People miss when they fill a chiller's tank, and this part catches the water round the filler neck and leads it away. Datum is the neck's axis, x to the right and y to the back. The neck has a 64 mm thread with a flange and gasket below and a nut 80 across flats above. Water comes through an opening overhead that spans x = ±90 and y = ±54. A wall of the electrical box stands at y = -69.8, a level switch boss begins at x = 108, the back panel's screws reach in to y = 80 and the cabinet side is at x = -180. A drain spigot with a 16 mm pilot, spin welded on in HDPE, must drop clear of the tank, whose insulated end is at x = -114. Hold at least half a litre while it drains; 300 a year.

The spigot can only be spin welded to its own plastic, so the tray is HDPE. Vacuum forming 3 mm sheet needs just one simple tool, which suits 300 a year, and draws the wall to about 2 mm.

The floor runs from x = -162 to 98 and y = ±61, so it catches everything from the opening above. A rim 7 mm beyond the floor's edge stiffens it and still clears the electrical box by 1.8 mm and the switch boss by 3.

At 28 mm high it holds about 0.68 litre beside neck and nut. Walls lean 4° to leave the tool, with 16 mm corners and a 5 mm floor radius so the sheet doesn't thin out there.

Two holes are milled afterwards: 64.5 mm over the neck's thread, and 16 mm for the drain at (-141, -41), beyond the tank's end. The floor is flat, so a film of water stays behind.

CAD program (FreeCAD, mm):

```python
"""Spill tray. It takes a missed pour, an overfill and what drains back from the user's hoses, and leads them out under the base."""

import math

import FreeCAD as App
import Part
from FreeCAD import Vector

Z = Vector(0, 0, 1)
SPIGOT_HOLE = 16
SPILL_FLOOR, SPILL_DRAIN, SPILL_HOLE = (-162, 98, -61, 61), (-141, -41), 64.5  # about the neck
SPILL_DEPTH = 28
SPILL_WALL = 2
SPILL_DRAFT = 4
SPILL_CORNER = 16
SPILL_ROUND = 5
SPILL_RIM = 7


def block(x0, x1, y0, y1, z0, z1):
    """A rectangle extruded along z."""
    return Part.makeBox(x1 - x0, y1 - y0, z1 - z0, Vector(x0, y0, z0))


def spill_outline(z, growth):
    """The floor's outline with its round corners, grown on all sides, at height z."""
    x0, x1, y0, y1 = SPILL_FLOOR
    r = SPILL_CORNER + growth
    # centres of the corners
    left, right = x0 + SPILL_CORNER, x1 - SPILL_CORNER
    front, back = y0 + SPILL_CORNER, y1 - SPILL_CORNER
    return Part.Wire([
        Part.makeCircle(r, Vector(right, back, z), Z, 0, 90),
        Part.makeLine(Vector(right, back + r, z), Vector(left, back + r, z)),
        Part.makeCircle(r, Vector(left, back, z), Z, 90, 180),
        Part.makeLine(Vector(left - r, back, z), Vector(left - r, front, z)),
        Part.makeCircle(r, Vector(left, front, z), Z, 180, 270),
        Part.makeLine(Vector(left, front - r, z), Vector(right, front - r, z)),
        Part.makeCircle(r, Vector(right, front, z), Z, 270, 360),
        Part.makeLine(Vector(right + r, front, z), Vector(right + r, back, z)),
    ])


def spill_form(inset):
    """What lies over the spill tray's lower skin, or over a skin that is inset from it."""
    (x0, x1, y0, y1), rim = SPILL_FLOOR, SPILL_DEPTH - SPILL_WALL + inset
    spread = (rim - inset) * math.tan(math.radians(SPILL_DRAFT))
    form = Part.makeLoft([spill_outline(inset, -inset), spill_outline(rim, spread - inset)], True, True)
    floor_edges = [e for e in form.Edges if abs(e.CenterOfMass.z - inset) < 1e-3]
    form = form.makeFillet(SPILL_ROUND - inset, floor_edges)
    form = form.fuse(
        block(x0 - SPILL_DEPTH, x1 + SPILL_DEPTH, y0 - SPILL_DEPTH, y1 + SPILL_DEPTH, rim, 2 * SPILL_DEPTH)
    ).removeSplitter()
    # where the walls meet the rim, without the rim's outer edges
    rim_edges = [
        e for e in form.Edges
        if abs(e.CenterOfMass.z - rim) < 1e-3
        and x0 - SPILL_RIM < e.CenterOfMass.x < x1 + SPILL_RIM
        and y0 - SPILL_RIM < e.CenterOfMass.y < y1 + SPILL_RIM
    ]
    return form.makeFillet(SPILL_WALL + inset, rim_edges)


x0, x1, y0, y1 = SPILL_FLOOR
lower, upper = spill_form(0), spill_form(SPILL_WALL)
part = lower.cut(upper)
part = part.common(block(x0 - SPILL_RIM, x1 + SPILL_RIM, y0 - SPILL_RIM, y1 + SPILL_RIM, -1, SPILL_DEPTH + 1))
part = part.cut(Part.makeCylinder(SPILL_HOLE / 2, SPILL_WALL))
part = part.cut(Part.makeCylinder(SPIGOT_HOLE / 2, SPILL_WALL, Vector(*SPILL_DRAIN, 0)))

result = part.removeSplitter()
Part.show(result)
```
